The flight board of a small quadcopter carries a gyro that must not feel the rotors, which shake the frame at 260 Hz in hover. Four of these pieces hold the board 2.1 mm above the frame's deck, at (±8, ±14.2) mm from the centre, and must also keep it from sliding. Other parts press the board down from above. On its outer side each spot has a low wall, 2.1 mm from its middle, and at the two front spots a recess in the deck begins 2.7 mm inward. At 600 craft a year that makes 2,400 pieces, placed by hand.

Something soft has to be the only contact between deck and board, and it must grip both. Double-sided foam tape does that with no other fastener, and a steel-rule die cuts it cheaply.

The dot is 3 mm thick, so the 2.1 mm gap squeezes it by 30 %. It stays in contact when the board moves up a little. Its diameter is 4 mm, which just fits inside the wall and leaves 0.7 mm to the edge of the recess. Being round, it has no direction to get wrong. How much vibration it lets through depends on the grade of foam and has to be tested in flight.

CAD program (build123d, mm):

```python
"""Foam dot."""

from build123d import *

DOT_D = 4
DOT_T = 3
LOW = (Align.CENTER, Align.CENTER, Align.MIN)

with BuildPart() as dot:
    Cylinder(DOT_D / 2, DOT_T, align=LOW)

result = dot.part
```
